Twelve stator coils have to be joined into three phases and a star point at the rear of a motor, carrying 8 A steadily and 26 A for three seconds, and the same piece passes 1 A at 24 V to a brake; 6,000 a year. It rests on the coils' end cheeks inside a 123 mm bore, and a brake 90 mm across reaches through its middle. From the motor's axis, with the first tooth 15° from the top and one every 30°, two coil ends, each of two 0.75 mm copper strands and 1.6 mm thick over all, stand at each tooth, 50 mm out and 4.5 mm to either side; three phase leads of 1.8 mm and two brake leads of 1.2 mm insulated diameter leave near the top, where a two-way brake socket with 2 mm pin pitch is also needed.

Joining 24 coil ends by hand is slow and easy to get wrong, so a circuit board does it: each end drops through its own hole and is soldered. FR4, 2 mm thick, has room for heavy inner copper; a link 6.8 mm wide in 140 µm foil has 0.95 mm², a little more than the coil's own wire.

The ring is 96 mm inside and 120 mm outside. That leaves 3 mm round the brake and 1.5 mm to the bore. The 24 coil holes are 1.8 mm, which gives the wire ends a little play.

The three phase holes sit at 57 mm radius, 6° apart about the top, close to the way out. Beside them come two 1 mm holes for the brake leads and two 0.8 mm holes for the socket's pins, so the brake can be unplugged.

CAD program (OpenSCAD, mm):

```openscad
// Link ring. z = 0 is its rear face, which carries the brake's socket.

$fn = 96;

TEETH = 12;
TAIL_R = 50;
TAIL_Y = 4.5;
LINK_ID = 96;
LINK_OD = 120;
LINK_T = 2;
TAIL_HOLE = 1.8;
PAD_R = 57;
PHASE_PAD_STEP = 6;  // degrees between the pads of the three leads
BRAKE_PAD_ANGLES = [103.5, 106];
BRAKE_PAD_HOLE = 1;
BRAKE_SOCKET_ANGLE = 112.5;
PIN_HOLE = 0.8;
WAY_PITCH = 2;

// The teeth count on from the slot at the top.
function tooth_angle(k) = 90 + 360 / TEETH * (k + 0.5);

module ring(inner_d, outer_d) {
    difference() {
        circle(d = outer_d, $fn = 360);
        circle(d = inner_d, $fn = 360);
    }
}

module tail_holes() {
    for (k = [0 : TEETH - 1], side = [-1, 1])
        rotate(tooth_angle(k))
            translate([TAIL_R, side * TAIL_Y])
                circle(d = TAIL_HOLE);
}

module phase_pads() {
    for (k = [-1 : 1])
        rotate(90 + k * PHASE_PAD_STEP)
            translate([PAD_R, 0])
                circle(d = TAIL_HOLE);
}

module brake_pads() {
    for (angle = BRAKE_PAD_ANGLES)
        rotate(angle)
            translate([PAD_R, 0])
                circle(d = BRAKE_PAD_HOLE);
}

module brake_pins() {
    for (side = [-1, 1])
        rotate(BRAKE_SOCKET_ANGLE)
            translate([PAD_R, side * WAY_PITCH / 2])
                circle(d = PIN_HOLE);
}

linear_extrude(LINK_T)
    difference() {
        ring(LINK_ID, LINK_OD);
        tail_holes();
        phase_pads();
        brake_pads();
        brake_pins();
    }
```
